The thumb of a robot hand swings through 95 degrees on this shaft. Count z from the middle of the thumb's carrier, which is clamped there by an M3 set screw and fills 8.4 mm to each side. Two 4 x 9 x 4 mm ball bearings sit at z = -14 to -10 and 10 to 14. Beyond the second, a hub with a 4 mm blind bore, z = 14 to 21.5, drives the shaft through a 1.5 mm cross pin at z = 17.4. Beyond the first, a board on the face at z = -14 senses the ends of travel. It needs two 2 mm magnets on a 5 mm radius, at 83 and -178 degrees from the set screw, their near ends at about z = -17. The drive slips at 0.8 N m, and a push on the thumb tilts the shaft with 2.9 N m. Twenty a year, used dry.

The bearings set the diameter: 3.99 mm, a sliding fit, so the shaft goes through bearings and carrier by hand. At 0.8 N m it twists with 16 x 800 / (π x 3.99³) = 64 MPa, and about 94 MPa at the cross pin's hole. A tilt of 2.9 N m loads the bearings, 24 mm apart, with 120 N each and bends the shaft at the carrier's edge to about 70 MPa. I use hardened 420 so that set screw and cross pin don't bruise it.

A flat 5 mm long, 1.6 mm from the axis, takes the set screw. It fixes the thumb's angle to the magnets.

The magnets sit in a disc 13.8 mm across and 1.5 mm thick, turned in one piece with the shaft, so their angle can't slip. A 5.4 mm shoulder between disc and bearing holds the disc off the board and bears on the inner ring only. The other end stops at z = 21, short of the hub's floor.

The model, in build123d:

```python
"""Thumb shaft."""

from collections import namedtuple
from build123d import *

Drilled = namedtuple("Drilled", "at way d depth kind sink", defaults=("drill", 0))
PZ = (0, 0, 1)
NY = (0, -1, 0)
PITCH = {1.6: 0.35, 2: 0.4, 2.5: 0.45, 3: 0.5, 4: 0.7, 5: 0.8}
TAP_RUNOUT = 3  # pitches of core hole under a blind thread
LEAD_IN = 0.3
SLIP = 0.01
Bearing = namedtuple("Bearing", "bore shoulder outside width")
LARGE_BEARING = Bearing(4, 5.6, 9, 4)
OPPOSITION = 95
MAGNET_D = 2
GEAR_MAGNET_R = 5
THUMB_SHAFT_FLAT = 1.6
THUMB_FLAT_L = 5
FLAG_D = 13.8
FLAG_Z = (-19.8, -18.3)
CHEEK_Z = (8.7, 14)
WHEEL_PIN_Z = 17.4
CROSS_PIN_D = 1.5
THUMB_SHAFT_END = 21
CONE_D = 8
HALL_TRIP = 83  # degrees from the board's middle to a magnet of the thumb's flag at each end of travel, just past where it trips its switch
CONE_HOLES = [Drilled((0, CONE_D / 2, WHEEL_PIN_Z), NY, CROSS_PIN_D, CONE_D)]
FLAG_MAGNETS = [tuple(Vector(GEAR_MAGNET_R, 0, FLAG_Z[0]).rotate(Axis.Z, angle)) for angle in (HALL_TRIP, -HALL_TRIP - OPPOSITION)]
THUMB_SHAFT_HOLES = [*CONE_HOLES, *(Drilled(spot, PZ, MAGNET_D + 0.05, FLAG_Z[1] - FLAG_Z[0]) for spot in FLAG_MAGNETS)]


def chamfered(r, z0, z1, first=LEAD_IN, last=LEAD_IN):
    return [(r - first, z0), (r, z0 + abs(first))][not first:] + [(r, z1 - abs(last)), (r - last, z1)][:1 + bool(last)]


LARGE_END = (LARGE_BEARING.bore - SLIP) / 2
LARGE_SHOULDER = 2.7
THUMB_SHAFT_OUTLINE = chamfered(FLAG_D / 2, *FLAG_Z, 0, 0) + [(LARGE_SHOULDER, FLAG_Z[1]), (LARGE_SHOULDER, -CHEEK_Z[1])] + chamfered(LARGE_END,
    -CHEEK_Z[1], THUMB_SHAFT_END, first=0)
UPRIGHT = (Align.CENTER, Align.CENTER, Align.MIN)
CUT = Mode.SUBTRACT
ALL = (-300, 300)


def about(width, middle=0):
    return middle - width / 2, middle + width / 2


def block(x, y, z, mode=Mode.ADD):
    with Locations((sum(x) / 2, sum(y) / 2, sum(z) / 2)):
        Box(abs(x[1] - x[0]), abs(y[1] - y[0]), abs(z[1] - z[0]), mode=mode)


def rod(d, start, way, length, mode=Mode.ADD):
    with Locations(Plane(start, z_dir=way)):
        Cylinder(d / 2, length, align=UPRIGHT, mode=mode)


def drill(holes):
    for hole in holes:
        rod(hole.d, hole.at, hole.way, hole.depth, CUT)
        if hole.kind == "tap":
            rod(hole.d - PITCH[hole.d], hole.at, hole.way, hole.depth + TAP_RUNOUT * PITCH[hole.d], CUT)
        if hole.sink:
            with Locations(Plane(hole.at, z_dir=hole.way)):
                Cone(hole.sink / 2, hole.d / 2 - 0.1, (hole.sink - hole.d) / 2 + 0.1, align=UPRIGHT, mode=CUT)


def turned(outside, inside=0, axis=Axis.Z):
    """A solid of revolution; inside is a bore's diameter or an outline."""
    inside = inside if isinstance(inside, list) else [(inside / 2, outside[0][1]), (inside / 2, outside[-1][1])]
    with BuildPart() as shape:
        with BuildSketch(Plane.XZ if axis == Axis.Z else Plane.YX):
            with BuildLine():
                Polyline(*outside, *inside[::-1], close=True)
            make_face()
        revolve(axis=axis)
    return shape.part


with BuildPart() as part:
    add(turned(THUMB_SHAFT_OUTLINE))
    block((THUMB_SHAFT_FLAT, FLAG_D), ALL, about(THUMB_FLAT_L), CUT)
    drill(THUMB_SHAFT_HOLES)

result = part.part
```
